Please design the front closure of a hollow steel machine base. Measure from the floor on the centre line. The base's side plates have their inner faces 357 mm either side, and at this end their lower edges are 35 mm up. Two fork tubes, 160 wide and 80 high, end against this part; their centres are 125 mm either side and 140 up. A crossbeam behind has its top at 100 mm. The deck's underside is at 195, and an 8 mm tongue from the neighbouring plinth slides in directly beneath it. Three cable bundles cross here, one between the fork tubes and one outside each, in snap-in bushes made for 60 mm holes. An earth lead ends on an M5 screw, 60 mm left and 90 up. The hall is dry, and we build 50 a year.

A flat 6 mm plate of S235 does it, laser cut, tapped once and welded between the side plates. It is 714 mm wide and runs from 35 to 186 mm above the floor. The tongue's underside is at 187, so 1 mm stays free for it to slide in.

The three 60 mm holes stand at 145 mm height, on the centre line and 250 mm either side. Their lower edges are then 15 mm above the crossbeam. The outer holes clear the fork tubes by 15 mm, and the middle one sits in the 90 mm gap between them. Above the holes 11 mm of plate remains.

The earth screw has its thread in the plate itself: 6 mm is more than one diameter of M5, so no nut is needed behind.

The part in build123d (millimetres):

```python
"""Base front, drawn lying flat: y is the height above the floor, and z = 6 is the outer face."""

from build123d import *

BASE_X = 363
DECK_Z = 205
DECK_T = 10
UNDER_Z = DECK_Z - DECK_T
SIDE_T, STUB_Z = 6, 35
DUCT_D = 60
DUCT_Z = 145
DUCT_X = (-250, 0, 250)
BASE_EARTH_AT = (-60, 90)
TONGUE_T = 8
DOWN = (Align.CENTER, Align.CENTER, Align.MAX)


def at_height(points, z):
    return [Pos(x, y, z) for x, y in points]


def drill(places, diameter, depth, above=0):
    """Holes down from each place; a tapped hole is drawn at its major diameter."""
    with Locations(*[at * Pos(0, 0, above) for at in places]):
        Cylinder(diameter / 2, depth + above, align=DOWN, mode=Mode.SUBTRACT)


def block(x0, x1, y0, y1, z0, z1, mode=Mode.ADD):
    with Locations(((x0 + x1) / 2, (y0 + y1) / 2, (z0 + z1) / 2)):
        Box(abs(x1 - x0), abs(y1 - y0), abs(z1 - z0), mode=mode)


INSIDE_X = BASE_X - SIDE_T

with BuildPart() as plate:
    block(-INSIDE_X, INSIDE_X, STUB_Z, UNDER_Z - TONGUE_T - 1, 0, SIDE_T)
    drill(at_height([BASE_EARTH_AT], SIDE_T), 5, SIDE_T)
    drill([Pos(x, DUCT_Z, SIDE_T) for x in DUCT_X], DUCT_D, SIDE_T)

result = plate.part
```
